Two belt drives in a robot's forearm each need a mount for their servo motor.

- Datum: the motor's shaft.
- Motor: 80 mm square flange, 70 mm pilot 3 mm high, four M5 screws on a 90 mm circle at 45°. The screws come from the motor's side.
- Forearm: two ledges with a gap of about 87 mm between them, through which the motor hangs. The gap's nearer end is 45.3 mm from the shaft. Four M5 threads lie at ±26 mm along the belt and ±53 mm across it.
- Pocket round the mount: 128 mm across; its nearer end is 50 mm from the shaft.
- The pulley starts 14 mm above the motor's flange. Its rims are 44 mm across and the belt runs on 37 mm.
- The closed belt must go on over the rims, then be tensioned.
- The drive limits the motor's torque to 2.2 N m. Dry, closed room.
- 300 a year.

The mount has to hold the motor square and let it slide along the belt. A flat plate does both. It measures 84 × 124 × 6 mm and bridges the gap between the ledges.

Four slots, 16 × 5.5 mm, give an M5 screw 11 mm of travel, or 5.5 mm each way. Slid in, the belt does not clear rims that stand 3.5 mm above its seat: its teeth are 2.1 mm high, and lifting it over half a rim takes π × (3.5 + 2.1) / 2 = 8.8 mm of travel. Longer slots would not help, because the gap's end stops the motor. So the belt goes on together with the driven pulley, which a key and a set screw hold. With that pulley off its shaft, the belt is laid over the rims of both. The pulley is then slid onto its shaft with the belt round it, and its set screw is tightened from between the belt's two strands. It starts 14 mm out, which over the shorter drive's 205 mm between shafts takes about 14² / (2 × 205) = 0.5 mm of the 5.5 mm. With the motor slid out, the belt is tensioned. At full travel the plate's end is 47.5 mm from the shaft's middle position, inside the 50 mm available. The motor's flange would reach 40 + 5.5 = 45.5 mm, so it can meet the gap's end 0.2 mm before that; tensioning needs far less travel.

The belt pulls with about 2.2 / 0.019 = 116 N plus its tension, which the clamped screws hold by friction.

Mild steel S235 gives the motor's M5 screws 7.5 pitches of thread in 6 mm, so no nuts are needed. Outline and slots are laser cut. The 70 mm seat and the threads are then machined, because they locate the motor. Zinc plating protects the plate without thick paint on its faces.

CAD program (build123d, mm):

```python
"""Wrist motor plate."""

import math
from collections import namedtuple
from build123d import *

LEAD = 0.8
FEMALE_CONE = 60
PITCH = {3: 0.5, 4: 0.7, 5: 0.8, 6: 1, 8: 1.25, 10: 1.5, 12: 1.75, 16: 2, 20: 2.5}
CLEARANCE = {3: 3.4, 4: 4.5, 5: 5.5, 6: 6.6, 8: 9, 10: 11, 12: 13.5, 16: 17.5, 20: 22}


def up(z, x=0, y=0): return Plane((x, y, z), (1, 0, 0), (0, 0, 1))


def cone_length(wide, narrow, angle): return (wide - narrow) / 2 / math.tan(math.radians(angle / 2))


def polar(r, angle): return r * math.cos(math.radians(angle)), r * math.sin(math.radians(angle))


def ring(r, count, first=0): return [polar(r, first + 360 * k / count) for k in range(count)]


def grid(xs, ys): return [(x, y) for x in xs for y in ys]


def corners(x, y): return grid((-x, x), (-y, y))


Holes = namedtuple("Holes", "plane points d depth thread pitch sink ream through flat", defaults=(0, 0, None, False, True, False))
Pocket = namedtuple("Pocket", "plane w h r depth lead cast")  # milled down from its plane; cast: the width that is open already
Facing = namedtuple("Facing", "plane w h rise")  # all that stands above the plane is milled off
Seal = namedtuple("Seal", "plane d")  # a female cone, so wide in its plane


def tapped(plane, points, m, depth, through=False, pitch=None):
    pitch = pitch or PITCH[m]
    return Holes(plane, points, round(m - pitch + 0.001, 1), depth, m, pitch, through=through)


def seat(plane, d, depth, cast=0, lead=LEAD):
    return Pocket(plane, d, d, d / 2, depth, lead, cast)


def drilled_depth(holes):
    """Full-diameter depth of the drill under a blind thread or reamed hole."""
    return holes.depth + (0 if holes.through else (2 if holes.flat else 3) * holes.pitch + 0.6 * holes.ream)


def outline(points, plane=Plane.XY):
    """A sketch through corners (x, y), or (x, y, radius) where they are rounded."""
    with BuildSketch(plane) as sketch:
        with BuildLine():
            Polyline(*[p[:2] for p in points], close=True)
        make_face()
        for x, y, radius in (p for p in points if len(p) > 2):
            fillet(sketch.vertices().sort_by_distance((x, y, 0))[0], radius)
    return sketch.sketch


def slab(plane, w, h, r=0):
    """A rectangle with round corners, a slot or a circle, on a plane."""
    with BuildSketch(plane) as sketch:
        if w == h == 2 * r:
            Circle(r)
        elif w == 2 * r:
            SlotOverall(h, w, rotation=90)
        else:
            RectangleRounded(w, h, r) if r else Rectangle(w, h)
    return sketch.sketch


def raise_(sketch, plane, height, taper=0, mode=Mode.ADD):
    """Extrudes a sketch along its plane's normal."""
    faces = [f if f.normal_at().dot(plane.z_dir) * height > 0 else -f for f in sketch.faces()]
    extrude(faces, abs(height), taper=taper, mode=mode)


def block(plane, w, h, height, r=0, taper=0, mode=Mode.ADD):
    raise_(slab(plane, w, h, r), plane, height, taper, mode)


def spun(profile, plane=Plane.XY, mode=Mode.ADD):
    """Revolves a half section (radius, height) about a plane's normal."""
    revolve(outline(profile, Plane(plane.origin, plane.x_dir, -plane.y_dir)), Axis(plane.origin, plane.z_dir), mode=mode)


def mouths(holes, below=0):
    return [holes.plane.location * Pos(x, y, -below) for x, y in holes.points]


def machine(*features):
    """Cuts facings, pockets, cones and holes out of the piece being built."""
    for f in features:
        if isinstance(f, Facing):
            block(f.plane, f.w, f.h, f.rise, mode=Mode.SUBTRACT)
        elif isinstance(f, Seal):
            spun([(0, 0), (f.d / 2, 0), (0, -cone_length(f.d, 0, FEMALE_CONE))], f.plane, Mode.SUBTRACT)
        elif isinstance(f, Pocket) and f.lead:
            spun([(0, 0), (f.r + f.lead, 0), (f.r, -f.lead), (f.r, -f.depth), (0, -f.depth)], f.plane, Mode.SUBTRACT)
        elif isinstance(f, Pocket):
            block(f.plane, f.w, f.h, -f.depth, f.r, mode=Mode.SUBTRACT)
        else:
            r, mouth, deep = f.d / 2 - 0.1 * f.ream, (f.thread or f.d) / 2, drilled_depth(f)
            shape = [(0, 0), (mouth, 0), (mouth, -f.depth)]
            if f.sink:  # a counterbore (diameter, depth), or a countersink (diameter, 0)
                wide, low = f.sink[0] / 2, f.sink[1]
                shape[1:2] = [(wide, 0), (wide, -low), (r, -low)] if low else [(wide, 0), (r, r - wide)]
            if not f.through:
                shape += [(r, -f.depth)] * (mouth > r) + [(r, -deep)] * (deep > f.depth)
            shape.append((0, -deep - (0 if f.through or f.flat else 0.6 * r)))
            with Locations(*mouths(f)):
                add(Solid.revolve(outline(shape, Plane.XZ).face(), 360, Axis.Z), mode=Mode.SUBTRACT)


Motor = namedtuple("Motor", "square flange pilot pilot_h circle screw stator brake cap_d cap shaft neck neck_l length end_screw")
SMALL = Motor(80, 10, 70, 3, 90, 5, 82, 28, 52, 25, 14, 17, 14, 28, 5)  # 750 W


def motor_bolts(motor): return ring(motor.circle / 2, 4, 45)


MOTOR_PLATE, PLATE_SCREWS = (84, 124, 6), corners(26, 53)
MOTOR_PLATE_CUTS = [seat(up(MOTOR_PLATE[2]), SMALL.pilot, MOTOR_PLATE[2]), tapped(up(MOTOR_PLATE[2]), motor_bolts(SMALL), SMALL.screw, MOTOR_PLATE[2], True)]


def plate(sketch, thickness, *holes):
    with BuildPart() as piece:
        raise_(sketch, Plane.XY, thickness)
        machine(*holes)
    return piece.part


with BuildSketch() as sketch:
    RectangleRounded(*MOTOR_PLATE[:2], 6)
    with Locations(*PLATE_SCREWS):
        SlotOverall(16, CLEARANCE[5], mode=Mode.SUBTRACT)  # slid in, the belt goes on together with the driven pulley; slid out, it is tensioned

result = plate(sketch.sketch, MOTOR_PLATE[2], *MOTOR_PLATE_CUTS)
```
